- Job: holds the fixed end of a toothed belt on a frame wall, tensions it, and lets it slip if the arm that it drives is caught.
- Datum: the wall's face, at the belt's height.
- A steel bar, 3 mm thick with a slotted tail 16 wide, carries the belt. Its back lies 9 mm from the wall. It must slip at 450 N for 50 mm, between this part and a brass pad.
- Clamping: two M5 screws, 14 mm apart, enter from the wall's side into the pad. Each has a disc spring stack, 10 mm in diameter and 2.25 high under load, and a head 2.75 high.
- An M4 bolt, parallel to the belt and 5 mm from the wall, pulls the part along by up to 8 mm. An M4 screw through the wall locks it.
- A slide's edge is 15.5 mm below the belt.
- 1,200 a year.

The 450 N come from friction, so the face under the bar decides the design. The piece is sawn from 6061 flat bar; whether the steel bar galls it in a slip is to be tested.

Two spring stacks of 330 N press on two faces. With a friction of 0.35 that is 2 × 330 × 2 × 0.35 = 462 N, close enough to be set on a bench.

The block fills the 9 mm between bar and wall. Stacks and heads, 5.0 high together, sink into seats 5.5 deep from the back, so nothing drags on the wall while it is tensioned; 3.5 mm of metal remain under the springs.

It is 80 long: the two seats lie at one end, the lock thread in the middle, and an M4 thread, 18 deep, in the other end for the bolt. At 24 high it keeps 3.5 clear of the slide.

The model, in build123d:

```python
"""Belt take-up. Drawn along the wall by the M4 bolt. The steel slip bar lies on its face, at x = 0, and the disc springs in its back, which lies on the wall at x = 9. The belt's height is z = 0."""

import functools
from build123d import *

WALL_X = 324
SLIDE_T = 17
MIDDLE_T = 12
MIDDLE_X = WALL_X - SLIDE_T - MIDDLE_T
IDLER_X = MIDDLE_X + MIDDLE_T / 2
STRAND = 11  # from the axis of the belt's idler to the face on which the belt is clamped
CLAMP = (82, 24)
TAKE_UP_Y = 465
TAKE_UP_L = 80
TENSION_X = 319
LOCK_Y = TAKE_UP_Y + TAKE_UP_L / 2
SLIP_BAR_T = 3
SLIP_SCREW_YS = (8, 22)
SLIP_SEAT = (10.5, 5.5)
TAKE_UP_X = IDLER_X + STRAND + SLIP_BAR_T
PITCH = {2: 0.4, 3: 0.5, 4: 0.7, 5: 0.8, 6: 1, 10: 1.5, 12: 1, 16: 1.5}
CLEAR = {2: 2.2, 3: 3.4, 4: 4.5, 5: 5.5, 6: 6.6, 10: 10.2}
OUT = (1, 0, 0)
FAR = (0, 1, 0)


def facing(point, way, across=None):
    """The place at point whose Z points along way."""
    return Location(Plane(point, x_dir=across, z_dir=way))


def section(*corners):
    """Half of a round piece, through corners (diameter, z), or (diameter, z, chamfer)."""
    with BuildSketch() as sketch:
        Polygon(*[(corner[0] / 2, corner[1]) for corner in corners], align=None)
        for d, z, *edge in corners:
            if edge:
                chamfer(sketch.vertices().sort_by_distance((d / 2, z, 0))[0], edge[0])
    return Plane.XZ * sketch.sketch


def block(x0, x1, y0, y1, z0, z1, mode=Mode.ADD):
    with Locations(((x0 + x1) / 2, (y0 + y1) / 2, (z0 + z1) / 2)):
        Box(abs(x1 - x0), abs(y1 - y0), abs(z1 - z0), mode=mode)


@functools.cache
def drill_shape(steps):
    with BuildPart() as tool:
        revolve(section((0, 0), *[(d, -depth) for d, depth in steps], *[(0, -steps[-1][1])] * bool(steps[-1][0])), Axis.Z)
    return tool.part


def holes(points, way, steps):
    """Holes whose mouths at points look along way; steps are (diameter, depth) down the hole."""
    tool = drill_shape(steps)
    with Locations(*[facing(point, way) for point in points]):
        add(tool, mode=Mode.SUBTRACT)


def plain(d, depth):
    return (d, 0), (d, depth)


def tapped(d, depth):
    core, drilled = d - PITCH[d], depth + 3 * PITCH[d]
    return (d, 0), (d, depth), (core, depth), (core, drilled), (0, drilled + 0.3 * core)


depth = WALL_X - TAKE_UP_X
with BuildPart() as part:
    block(0, depth, 0, TAKE_UP_L, -CLAMP[1] / 2, CLAMP[1] / 2)
    holes([(depth, y, 0) for y in SLIP_SCREW_YS], OUT, (*plain(*SLIP_SEAT), (CLEAR[5], SLIP_SEAT[1]), (CLEAR[5], depth)))
    holes([(depth, LOCK_Y - TAKE_UP_Y, 0)], OUT, plain(4, depth))
    holes([(TENSION_X - TAKE_UP_X, TAKE_UP_L, 0)], FAR, tapped(4, 18))

result = part.part
```
